Inside a portable seawater unit, a shelf above the battery carries under 1 kg of small equipment and may get splashed. From the case's middle, x right and y back, it rests on six M4 posts at (-148, -122), (-148, -50), (44, -122), (65, -52), (136, -122) and (183, -52).

Pumps at (65, -86) and (125, -86) hang their 27.6 mm motors through it, with M3 holes 24 mm either side in x. A reservoir's 34 mm neck comes up at (169, -103), and a 4 mm tube goes down at (148, -52). M3 bolts hold a charger at (-132, -60) and (-54, -60), a fuse at (-141, -81) and (-141, -111), a terminal block at (-37.5, -116) and (-14.5, -116), and a valve at (181.3, -35) and (175, -26).

A key must reach screws below at x = -126, -52 and 110, y = -124. The walls are at x = ±197 and y = -138; a membrane stack fills y > -30 up to x = 137.5. Make 20 a year.

Everything here is light, so the shelf needs little strength. It does need to shrug off salt water and let someone see the battery and any drips beneath it. Clear cast acrylic, 5 mm thick, does both, and laser cutting makes the whole outline and every hole in one pass, with no bends or threads.

The main strip runs from y = -130 to -42, which keeps it 12 mm off the stack. At the right it widens back to y = -8, beside the stack's end, to give the valve's bolts a footing. Three notches in the front edge, 12 wide and 13 deep, open a straight path for the key, so the screws below come out with the shelf in place.

The motor holes are 28.6 mm, half a millimetre clear all round, so the motors hang from their flanges and don't touch the acrylic. Bolt holes are 3.6 for M3 and 4.5 for M4, and the outline's corners have 4 mm radii.

The part in build123d (millimetres):

```python
"""Shelf."""

from build123d import *

SIDES = (-1, 1)
FRONT_SCREWS_X = (-126, -52, 110)
SHELF_T = 5
SHELF_FRONT, KEY_NOTCH = -130, (12, 13)  # over the chassis's front screws
SHELF_OUTLINE = [(-156, SHELF_FRONT), *[(x + i * KEY_NOTCH[0] / 2, SHELF_FRONT + j * KEY_NOTCH[1]) for x in FRONT_SCREWS_X for i, j in ((-1, 0), (-1, 1), (1, 1), (1, 0))],
                 (188, SHELF_FRONT), (193, -118), (193, -8), (150, -8), (150, -42), (-156, -42)]
POSTS = [(-148, -122), (-148, -50), (44, -122), (65, -52), (136, -122), (183, -52)]
PUMPS = [(65, -86), (125, -86)]
PUMP_HOLES = 48
PUMP_MOTOR_D = 27.6
VALVE_AT = (156, -46)
VALVE_TURN = 35
BRACKET_HOLES = [(27, side * 5.5) for side in SIDES]
DRAIN_HOLE_AT = (148, -52)
DRAIN_HOLE = 8
BOTTLE_AT = (169, -103)
BOTTLE_NECK = 34
CHARGER_AT = (-93, -60)
CHARGER_HOLES = 78
FUSE_AT, FUSE_HOLES = (-141, -96), 30
JUNCTION_AT = (-26, -116)  # where the stack's cable parts
JUNCTION_HOLES = 23


def from_middle(at, span):
    return [(at[0] + side * span / 2, at[1]) for side in SIDES]


BRACKET_BOLTS = [tuple(Vector(VALVE_AT) + Vector(at).rotate(Axis.Z, VALVE_TURN))[:2] for at in BRACKET_HOLES]
PUMP_BOLTS = [at for pump in PUMPS for at in from_middle(pump, PUMP_HOLES)]
EAR_BOLTS = from_middle(CHARGER_AT, CHARGER_HOLES) + [(FUSE_AT[0], FUSE_AT[1] + side * FUSE_HOLES / 2) for side in SIDES] + from_middle(JUNCTION_AT, JUNCTION_HOLES)

with BuildPart() as shelf:
    with BuildSketch() as plan:
        Polygon(*SHELF_OUTLINE, align=None)
        fillet(plan.vertices(), 4)
        for places, d in ((POSTS, 4.5), (PUMPS, PUMP_MOTOR_D + 1), (PUMP_BOLTS + EAR_BOLTS + BRACKET_BOLTS, 3.6), ([DRAIN_HOLE_AT], DRAIN_HOLE), ([BOTTLE_AT], BOTTLE_NECK + 0.6)):
            with Locations(*places):
                Circle(d / 2, mode=Mode.SUBTRACT)
    extrude(amount=SHELF_T)

result = shelf.part
```
